- Anchors one of eight load slings under a cargo multirotor's deck.
- It sits against the deck's flat underside. Two M6 bolts come down through the deck 94 mm apart and stand 8 mm out of it; they also close a clamp above.
- The sling is a sewn webbing loop, 30 wide and 2 thick, midway between the bolts. It passes between this part and the deck, and leaves downward at 21° from vertical.
- The cargo pulls like 656 kg at full thrust. If it swings, two slings may carry it all: 3.4 kN each.
- Webbing must not meet a sharp edge or creep sideways.
- Rain and grit. 240 a year.

Webbing wants a round bar, so this is turned: 25 mm at the ends with a 15 mm waist, 34 mm long, for the 30 mm sling. Long cones on either side keep the sling central without an edge to cut it.

A flat 10.5 mm from the axis lies on the deck. The waist's radius is 7.5, which leaves 3 mm above it for the 2 mm webbing. The bolts screw straight into the bar through the flat, so there are no nuts to hold underneath, and their 8 mm of thread is more than one diameter.

With 3.4 kN in the middle, each bolt takes 1.7 kN. The waist sees 1.7 kN x 39.5 mm = 67 N m, or about 205 MPa. 6061 would be close to yield, so I use 7075-T6, deburred and anodised.

The model, in FreeCAD:

```python
"""Sling bar. Along z; its +x flat lies on the deck, and the inner clamp's bolts screw into it."""

import FreeCAD as App
import Part
from FreeCAD import Vector

CLAMP_W = 110
CLAMP_BOLT_Y = 47
BAR_D, BAR_WAIST, BAR_TOP = 25, 15, 10.5
SLING_W = 30
SIDES = (-1, 1)


def half_section(points):
    """(radius, z) points as a face to revolve about z."""
    corners = [Vector(r, 0, z) for r, z in points]
    return Part.Face(Part.makePolygon(corners + corners[:1]))


BAR_WAIST_L = SLING_W + 4

end, waist, step = CLAMP_W / 2, BAR_WAIST_L / 2, (BAR_D - BAR_WAIST) / 2
bar = half_section([(0, -end), (BAR_D / 2, -end), (BAR_D / 2, -waist - 3 * step), (BAR_WAIST / 2, -waist), (BAR_WAIST / 2, waist),
                    (BAR_D / 2, waist + 3 * step), (BAR_D / 2, end), (0, end)]).revolve(Vector(0, 0, 0), Vector(0, 0, 1), 360)
bar = bar.cut(Part.makeBox(BAR_D, BAR_D, CLAMP_W, Vector(BAR_TOP, -BAR_D / 2, -CLAMP_W / 2)))
for side in SIDES:
    bar = bar.cut(Part.makeCylinder(6 / 2, BAR_D, Vector(BAR_TOP, 0, side * CLAMP_BOLT_Y), Vector(-1, 0, 0)))

result = bar
Part.show(result)
```
